A small pinion slides onto a servo motor's splined shaft and must not creep off. Please design the piece that retains it.

Datum is the pinion's free end, which stands 1 mm beyond the shaft's end. The spline bore there is 18 mm inside and 22 mm over the slots; the tooth roots lie at 43 mm diameter. The shaft has a central M8 thread, 19 mm deep, and the screw goes in with threadlocker and is tightened to about 15 kN. A rotating flange passes 37 mm from the shaft's axis, and 20 mm of length is free beyond the datum, up to the housing.

The spur teeth give no steady thrust, but the drive reverses in every cycle, at up to 3,500 rpm in gear oil. One per robot, 1,200 robots a year.

A plain disc under the screw's head is enough, because the pinion stands 1 mm proud of the shaft and is therefore clamped before the disc can touch it.

The disc must bridge the 22 mm spline slots and stay inside the 43 mm tooth roots. At 32 mm across it leaves a ring about 4 mm wide outside the slots, after its chamfer. That ring bears 15 kN over some 350 mm², or 43 MPa. The bore of 9 mm clears the M8 screw.

At 4 mm thick, shear round the 13 mm screw head is 15,000 / (π × 13 × 4) = 92 MPa. Bending governs: the load passes from the head's edge to the slots' outer edge, 4.5 mm further out, and puts 15,000 / π × 4.5 = 21,500 N mm on the section across the bore. With (32 − 9) × 4² / 6 = 61 mm³ there, the stress averages 350 MPa at the faces. Normalized C45 yields at about 305 MPa and could dish, so the bar is bought quenched and tempered (C45+QT, 430 MPa at this size). The bore's edge bears more than the average and may yield slightly at the first tightening; the rest of the section carries the load. The disc is turned and parted off from this bar with all edges chamfered, so no burr gets into the oil. Being round, it needs no orientation and adds no imbalance.

The part in build123d (millimetres):

```python
"""A6 pinion washer. z = 0 is the pinion's free end; the disc lies beyond it, toward -z."""

from typing import NamedTuple
from build123d import *

def side_of(plane):
    """The plane through another's x and its normal."""
    return Plane(plane.origin, x_dir=plane.x_dir, z_dir=-plane.y_dir)


LEAD = 0.8  # lead-in of seats and spigots
MOUTH = 0.3  # countersink of tapped and reamed holes
POINT = 0.3  # height of a drill's point, in diameters


class Motor(NamedTuple):
    side: float
    length: float
    pilot: float  # radius
    circle: float  # radius of the four screws
    screw: int
    shaft: float  # radius in the bearings
    stub: float  # flange to shaft end
    spline: tuple  # ISO 14, six splines: minor, major, width
    rated: float  # N m
    peak: float
    brake: float
    kilograms: float
    brake_discs: int = 1


SMALL = Motor(126, 222, 47.5, 72.5, 8, 15, 45, (18, 22, 5), 9.5, 30, 12, 10)


def outline(corners):
    """A polygon; a third number rounds that corner."""
    points = [c[:2] for c in corners]
    if sum(a[0] * b[1] - b[0] * a[1] for a, b in zip(points, points[1:] + points[:1])) < 0:
        points.reverse()
    with BuildSketch() as s:
        Polygon(*points, align=None)
        for x, y, radius in (c for c in corners if len(c) == 3):
            fillet(s.vertices().sort_by_distance((x, y, 0))[0], radius)
    return s.sketch


def turned(profile, plane=Plane.XY, mode=Mode.ADD):
    """Revolves (radius, height) corners about a plane's normal."""
    revolve(side_of(plane) * outline(profile), Axis(plane.origin, plane.z_dir), mode=mode)


def band(inner, outer, low, high):
    return [(inner, low), (outer, low), (outer, high), (inner, high)]


def boss(radius, plane, low, high, mode=Mode.ADD):
    turned(band(0, radius, low, high), plane, mode)


def drill(*patterns):
    tools = []
    for h in patterns:
        r, core = h.d / 2, h.core / 2
        lead = MOUTH if h.pitch or h.reamed else 0
        wall = [(r + lead, 0), (r, -lead), (r, -h.depth), (core, -h.depth)] if lead else [(r, 0)]
        mouth = [(0, h.spot[1]), (h.spot[0] / 2, h.spot[1]), (h.spot[0] / 2, 0)] if h.spot else [(0, 0)]
        with BuildPart() as tool:
            turned([*mouth, *wall, (core, -h.drilled), (0, -h.drilled - POINT * h.core)])
        tools += [p.location * tool.part for p in h.places()]
    add(tools, mode=Mode.SUBTRACT, clean=False)


def stepped(*steps, inside=False):
    """A wall of (radius, from, to) steps, with a lead-in at both ends."""
    lead = LEAD if inside else -LEAD
    corners = [(r, z) for r, *ends in steps for z in ends]
    (r0, z0), (r1, z1) = corners[0], corners[-1]
    return [(r0 + lead, z0), (r0, z0 + LEAD), *corners[1:-1], (r1, z1 - LEAD), (r1 + lead, z1)]


def bored(*steps):
    return stepped(*steps, inside=True)


class Round(NamedTuple):
    outside: list
    inside: list = ()

    @property
    def profile(self):
        return [*self.outside, *reversed(self.inside or [(0, self.outside[0][1]), (0, self.outside[-1][1])])]


WASHER_T = 4


def washer_blank(m):
    return Round(stepped((m.spline[1] / 2 + 5, -WASHER_T, 0)), bored((4.5, -WASHER_T, 0)))


blank = washer_blank(SMALL)
grooves = ()
holes = ()
inner_grooves = ()

with BuildPart() as p:
    turned(blank.profile)
    for radius, low, high in grooves:
        turned(band(radius, radius + 5.5, low, high), mode=Mode.SUBTRACT)
    for radius, low, high in inner_grooves:
        boss(radius, Plane.XY, low, high, Mode.SUBTRACT)
    if holes:
        drill(*holes)

result = p.part
```
